- Holds a spray boom square and level, lets it give way to an obstacle, and guides it back.
- Datum: the front face of an upright square sleeve, 41.3 mm wide, on which the part sits.
- A vertical pivot pin, 10 mm thick and 50 mm long, stands 14 mm in front. Its lugs and eye take up 32 mm in width, 25 mm in height and 25 mm to the front.
- The boom's beam is a level square tube of 25.4 mm. A spring of 19.4 N/mm on the pivot's eye bolt presses it toward the sleeve with 495 N.
- The spray pipe, 24.3 mm thick over its rubber grip, hangs under the beam and moves with it, its axis 34 mm below the beam's. The seat must clear it.
- The boom must stay square up to 23 N m, then swing 40 degrees either way. It may tilt 8 degrees either way, and must be stopped there.
- Outdoors, without grease. Five a year.

The boom starts to swing when it rocks over the seat's edge. 23 N m against 495 N puts that edge 46 mm from the pivot, so the seat is 92 mm wide. At 40 degrees the beam has moved out by 26.8 mm, and the spring presses with about 1,015 N to bring it back.

Each end has a notch. Its flat floor, 26 mm out and just clear of the lugs, squares the boom. Ramps of 35 degrees above and below lead the beam back to level. A lip above each notch meets the rising end at 8 degrees and stops the tilt.

Cheeks 6 mm deep grip the sleeve's sides, and the pivot pin passes through the seat, so it can't turn or come off. A 40 x 34 mm window clears the lugs.

Ramps, lips and cross hole would take several set-ups to mill. Sintered PA12 gives them in one piece without a mould, and the beam slides on it dry.

The part in CadQuery (millimetres):

```python
"""Boom seat. Its back lies on the sleeve at z = 0, and y points up. Each notch has a floor that squares the boom, two ramps that level it, and a lip that ends its tilt."""

import math
import cadquery as cq

SLEEVE_W = 41.275
LINER_PLAY = 0.2
CARRIER_W = 25.4
PIVOT_HOLE = 10.2
SEAT_HALF, SEAT_H, SEAT_OUT, SEAT_RIDGE, SEAT_RECESS, SEAT_CHEEK, SEAT_WINDOW = 46, 54, 26, 14, 3, 6, (40, 34)
SEAT_RAMP = 35
SEAT_LIP = 30
BOOM_TILT = 8
PIVOT_AT = 14

floor, half, face, tilt = CARRIER_W / 2, SEAT_H / 2, SEAT_OUT - SEAT_RECESS, math.radians(BOOM_TILT)
mouth = SEAT_HALF * math.tan(tilt) + floor / math.cos(tilt)
upper, lower = [SEAT_OUT + (y - floor) * math.tan(math.radians(SEAT_RAMP)) for y in (mouth, mouth + 1)]
cheek = SLEEVE_W / 2 + SEAT_CHEEK

ridge = (
    cq.Workplane("YZ", origin=(SEAT_HALF, 0, 0))
    .polyline([(-half, face), (half, face), (half, SEAT_OUT + SEAT_LIP), (mouth, SEAT_OUT + SEAT_LIP), (mouth, upper), (floor, SEAT_OUT), (-floor, SEAT_OUT), (-mouth - 1, lower)])
    .close()
    .extrude(-SEAT_RIDGE)
)
channel = cq.Workplane(origin=(0, 0, -SEAT_CHEEK)).box(SLEEVE_W + LINER_PLAY, SEAT_H, SEAT_CHEEK, centered=(True, True, False))
window = cq.Workplane().rect(*SEAT_WINDOW).extrude(face).edges("|Z").fillet(3)
pivot = cq.Workplane("XZ", origin=(0, 0, PIVOT_AT)).circle(PIVOT_HOLE / 2).extrude(SEAT_H, both=True)

seat = (
    cq.Workplane("XZ")
    .polyline([(0, -SEAT_CHEEK), (cheek, -SEAT_CHEEK), (SEAT_HALF, face / 2), (SEAT_HALF, face), (0, face)])
    .close()
    .extrude(half, both=True)
    .union(ridge)
    .mirror("YZ", union=True)
    .cut(channel)
    .cut(window)
    .cut(pivot)
)

result = seat
```
